Design the rim for both wheels of a road bicycle, 40,000 a year.

- Tyre: 32-622 without a tube. The bead seat is 622 mm in diameter and 25 mm wide between straight sides. The air is sealed by a tape over the bed.
- Spokes: 21, evenly spaced, each pulling inward with about 1,100 N. Their nipples have round heads of 6.6 mm and go in from the tyre's side.
- Valve: 6 mm thick, midway between two spokes. It needs the rim's inner edge to stay at least 260 mm from the wheel's centre.
- The rim must not be wider than the 32 mm tyre.
- It must stay true on rough roads, in rain and salt, and cost little.

One section all the way round suits an extrusion, and that is much cheaper than moulding each hoop. The alloy is 6063: it extrudes with thin walls, bends to a hoop while soft, and is aged after the ends are butt welded. The weld sits midway between two spokes, nearly opposite the valve.

With 21 spokes the supports are 80 mm apart at the inner edge, so the rim has to be stiff between them. I make it a closed box 50 mm deep and just under 30 mm wide. The side walls are about 1 mm, but the bed under the nipples is 2.6 mm. Round a 5.2 mm hole, 1,100 N then shears 42 mm², which is 26 MPa.

Each nipple has a 9 mm access hole in the outer wall, which the tape covers. The valve's hole is 6.5 mm, through both walls.

The part in FreeCAD (millimetres):

```python
"""Rim."""

import math

import FreeCAD as App
import Part
from FreeCAD import Vector

BEAD_R, RIM_LIP_R, RIM_INNER_R, RIM_BED_R, WELL_R, RIM_INSIDE = 311, 317, 267, 269.6, 308, 12.5  # 622 x 25 bead seat
SPOKES = 21
NIPPLE_HOLE = 5.2
ACCESS_HOLE = 9
VALVE_HOLE = 6.5
STEP = 360 / SPOKES
ORIGIN, AXIS = Vector(0, 0, 0), Vector(0, 0, 1)


def outline(points):
    """A face through corners (x, z) or (x, z, radius)."""
    corners = [Vector(p[0], 0, p[1]) for p in points]
    paths = []
    for i, p in enumerate(points):
        corner = corners[i]
        if len(p) == 2:
            paths.append([corner])
            continue
        back = (corners[i - 1] - corner).normalize()
        ahead = (corners[(i + 1) % len(corners)] - corner).normalize()
        middle = (back + ahead).normalize()
        half_angle = back.getAngle(ahead) / 2
        setback = p[2] / math.tan(half_angle)
        depth = p[2] / math.sin(half_angle) - p[2]
        paths.append([corner + back * setback, corner + middle * depth, corner + ahead * setback])

    edges = []
    for i, path in enumerate(paths):
        edges.append(Part.LineSegment(paths[i - 1][-1], path[0]).toShape())
        if len(path) == 3:
            edges.append(Part.Arc(*path).toShape())
    return Part.Face(Part.Wire(edges))


def mirrored(half):
    return half + [(p[0], -p[1], *p[2:]) for p in half[::-1]]


def ring(half):
    return outline(mirrored(half)).revolve(ORIGIN, AXIS, 360)


def rod(d, start, end):
    return Part.makeCylinder(d / 2, end - start, Vector(start, 0, 0), Vector(1, 0, 0))


skin = [(RIM_INNER_R, 6.3, 8), (295, 15, 100), (RIM_LIP_R, 14.7, 0.6), (RIM_LIP_R, RIM_INSIDE, 0.6), (BEAD_R, RIM_INSIDE), (BEAD_R, 7.5), (WELL_R, 5.5)]
void = [(RIM_BED_R, 5.7, 3), (295.2, 13.8, 80), (BEAD_R - 1.2, 13.6, 0.5), (BEAD_R - 1.2, 8.1), (WELL_R - 1.2, 6.1)]

result = ring(skin).cut(ring(void))
for hole in (rod(NIPPLE_HOLE, 260, 280), rod(ACCESS_HOLE, 300, 320)):
    holes = [hole.rotated(ORIGIN, AXIS, (i + 0.5) * STEP) for i in range(SPOKES)]
    result = result.cut(holes)
result = result.cut(rod(VALVE_HOLE, 260, 320))
Part.show(result)
```
